The ram of a punch press strikes this part, which passes the blow to a threaded neck inside it and carries a spring pack outside. Heights are in mm from its underside.

- Blow: 300 kN down, 300 hits a minute at lower force.
- Neck: 2 inch-10 thread, full from 9.5 to 47.5; this part is screwed up to 9.5 higher in use.
- Lock plug: head 47.4 across, from 52.5 to 63.5, give or take 1.3. Four 1/4-28 × 1 inch screws clamp it, 10 kN each, on a 36.5 circle at -75, -142.5, 105 and 37.5 degrees.
- Support ring: 70 bore, sliding; rests at 6.5 in a recess 89.5 across.
- Spring ring: 70 bore up to 75.5, then a 66.9 lip up to 81.
- Nut: 2-5/8 inch-16, from 81 to 91; the ram must miss it.
- Centre: M14 lifting eye, oil and a 10 mm hexagon bit.
- 500 a year.

Repeated blows on a flat face and a sliding ring outside lead to 42CrMo4, turned and threaded from both ends, hardened and ground.

The strike face is at 91.5 mm, 0.5 mm above the nut. The threaded cup is 66 mm deep, which leaves at least 1.2 mm over the plug. Its wall carries the whole blow at the thread's run-out, 69.7 over 51.5 mm: 300 kN / 1,732 mm² = 173 MPa.

The roof is 25.5 mm thick. Four 10.3 mm counterbores, 14 mm deep, sink the screw heads well below the ram and let the 1 inch screws reach through the plug's head.

The barrel is 69.7 mm, so both rings have 0.15 mm a side. An 87.5 mm flange stops the support ring, and the shoulder at 75.5 mm seats the spring ring's lip. The M14 thread is kept to the top of the centre hole, with a 16 mm clearance drilled below it. Reliefs at the flange and at the nut's thread give wheel and tool a run-out.

The part in build123d (millimetres):

```python
"""Driver."""

import math
from build123d import *

INCH = 25.4
EDGE = 0.5  # broken edges
DRILL_POINT = 118
ROOT, RAMP = 0.6, 30  # root radius and entry angle of undercuts
NECK_D = 50.8
DRIVER_H = 91.5
FLANGE_D, FLANGE_H = 87.5, 6.5  # stops the support ring
RING_BORE = 70  # of both rings
BARREL_D, BARREL_TOP = RING_BORE - 0.3, 75.5  # runs free in the support ring, which does not guide it
UNDERCUT_D, UNDERCUT_W = 68.4, 3  # run-out for the wheel
TOP_D = (2 + 5 / 8) * INCH
TOP_CHAMFER = 1.1
TOP_RELIEF_D, TOP_RELIEF_W = 64.2, 5
CUP_DEPTH, CUP_RELIEF_D, CUP_RELIEF_W = 66, 51.5, 5
EYE_D = 14
EYE_L = 12
EYE_SINK_D = 15.6
EYE_CLEAR_D = 16
LOCK_HOLE_D, LOCK_CIRCLE, LOCK_ANGLE, LOCK_OFFSET = 10.3, 36.5, -75, 67.5  # counterbores of the clamp screws, in two pairs
LOCK_HOLE_DEPTH, LOCK_CLEAR_D = 14, 6.9
LOCK_HOLE_ANGLES = [LOCK_ANGLE + side - pair for side in (0, 180) for pair in (0, LOCK_OFFSET)]
UP = (Align.CENTER, Align.CENTER, Align.MIN)


def turned(*corners):
    """Revolves a section, given as (diameter, z) corners, about z."""
    with BuildPart() as ring:
        with BuildSketch(Plane.XZ):
            Polygon(*[(d / 2, z) for d, z in corners], align=None)
        revolve(axis=Axis.Z)
    return ring.part


def band(inner, outer, z, height):
    """A ring of rectangular section; also the cut of a groove."""
    return turned((inner, z), (outer, z), (outer, z + height), (inner, z + height))


def undercut(d, root_d, z, width, root=ROOT):
    """A ramped relief in the diameter d, above its shoulder at z."""
    ramp = (d - root_d) / 2 / math.tan(math.radians(RAMP))
    with BuildPart() as relief:
        add(turned((d, z), (root_d, z), (root_d, z + width - ramp), (d, z + width)))
        fillet(rims(relief, (root_d, z)), root)
    return relief.part


def drilled(d, depth):
    """A drilled hole with its point, from z = 0."""
    point = d / 2 / math.tan(math.radians(DRILL_POINT / 2))
    return turned((0, 0), (d, 0), (d, depth), (0, depth + point))


def rims(part, *places):
    """The round edges about z at the given (diameter, z)."""
    return [e for e in part.edges().filter_by(GeomType.CIRCLE)
            if any(abs(2 * e.radius - d) < 0.01 and (e.arc_center - Vector(0, 0, z)).length < 0.01 for d, z in places)]


def polar(circle, angle):
    return circle / 2 * math.cos(math.radians(angle)), circle / 2 * math.sin(math.radians(angle))


LOCK_PLACES = [polar(LOCK_CIRCLE, angle) for angle in LOCK_HOLE_ANGLES]

with BuildPart() as driver:
    Cylinder(FLANGE_D / 2, FLANGE_H, align=UP)
    Cylinder(BARREL_D / 2, BARREL_TOP, align=UP)
    Cylinder(TOP_D / 2, DRIVER_H, align=UP)
    chamfer(rims(driver, (FLANGE_D, 0), (FLANGE_D, FLANGE_H)), EDGE)
    chamfer(rims(driver, (BARREL_D, BARREL_TOP)), EDGE / 2)
    chamfer(rims(driver, (TOP_D, DRIVER_H)), TOP_CHAMFER)
    add(undercut(BARREL_D, UNDERCUT_D, FLANGE_H, UNDERCUT_W), mode=Mode.SUBTRACT)
    add(undercut(TOP_D, TOP_RELIEF_D, BARREL_TOP, TOP_RELIEF_W), mode=Mode.SUBTRACT)
    Cylinder(NECK_D / 2, CUP_DEPTH, align=UP, mode=Mode.SUBTRACT)
    add(band(0, CUP_RELIEF_D, CUP_DEPTH - CUP_RELIEF_W, CUP_RELIEF_W), mode=Mode.SUBTRACT)
    chamfer(rims(driver, (NECK_D, 0)), EDGE)
    add(drilled(EYE_CLEAR_D, DRIVER_H - EYE_L), mode=Mode.SUBTRACT)
    with Locations((0, 0, DRIVER_H)):
        CounterSinkHole(EYE_D / 2, EYE_SINK_D / 2, counter_sink_angle=90)
        with Locations(*LOCK_PLACES):
            CounterSinkHole(LOCK_HOLE_D / 2, LOCK_HOLE_D / 2 + EDGE / 2, LOCK_HOLE_DEPTH, counter_sink_angle=90)
            Hole(LOCK_CLEAR_D / 2)

result = driver.part
```
